An air cylinder low in a welding bench moves a table that runs on rails above. An upright member must carry the push from one to the other.

- Below, it is welded to the 10 mm floor of a tray that the cylinder pushes.
- Above, 430 mm higher, it is welded under a 200 x 160 mm pad, which is screwed to the table.
- The cylinder pushes or pulls with up to 1,870 N, 40 mm above the tray's floor. The table may be jammed.
- At each end of travel, a fixed stop meets a steel block on the member's front or back, 335 mm above the tray. The blocks are 68 mm wide, 60 mm high and welded on flat.
- It travels between two beams that leave 240 mm.

Sixty a year; cost matters more than weight.

If the table jams, the cylinder bends the member most at the upper pad: 1,870 x 0.39 = 730 N m. A closed section suits this, and it also offers flat faces for the stop blocks.

I take standard rectangular tube, 120 x 80 x 4 mm in S235, with the 120 mm side along the travel. Its section modulus is about 50,000 mm³, so the stress is 730,000 / 50,000 = 15 MPa. The tube gives less than 0.1 mm over that height.

The 80 mm faces look along the travel. With 6 mm corner radii, they are flat over 80 - 12 = 68 mm, just the width of the blocks. Across the travel, 80 mm leaves 80 mm to each beam.

The only work is two square saw cuts, 430 mm apart. There are no holes: tray, pad and blocks are all welded on.

CAD program (CadQuery, mm):

```python
"""Drive tube."""

import cadquery as cq

FRAME_Z = 765
BEAM = (80, 100, 5, 7)
RAIL_SEAT = 12
SHIM_T = 3
CARRIAGE = (97.4, 60, 45, 70)
TRAY_Z = 470
TRAY_T = 10
DRIVE_TUBE = (120, 80, 4, 6)
DRIVE_PAD = (200, 160, 12)


def hollow_section(size, length):
    """Rectangular tube along z, about its middle."""
    w, h, wall, r = size
    bore = cq.Workplane("XY").box(w - 2 * wall, h - 2 * wall, length).edges("|Z").fillet(r - wall)
    return cq.Workplane("XY").box(w, h, length).edges("|Z").fillet(r).cut(bore)


RAIL_Z = FRAME_Z + BEAM[1] + RAIL_SEAT
TABLE_Z = RAIL_Z + CARRIAGE[2] + SHIM_T
TRAY_FLOOR = TRAY_Z + TRAY_T
DRIVE_TUBE_L = TABLE_Z - SHIM_T - DRIVE_PAD[2] - TRAY_FLOOR

result = hollow_section(DRIVE_TUBE, DRIVE_TUBE_L)
```
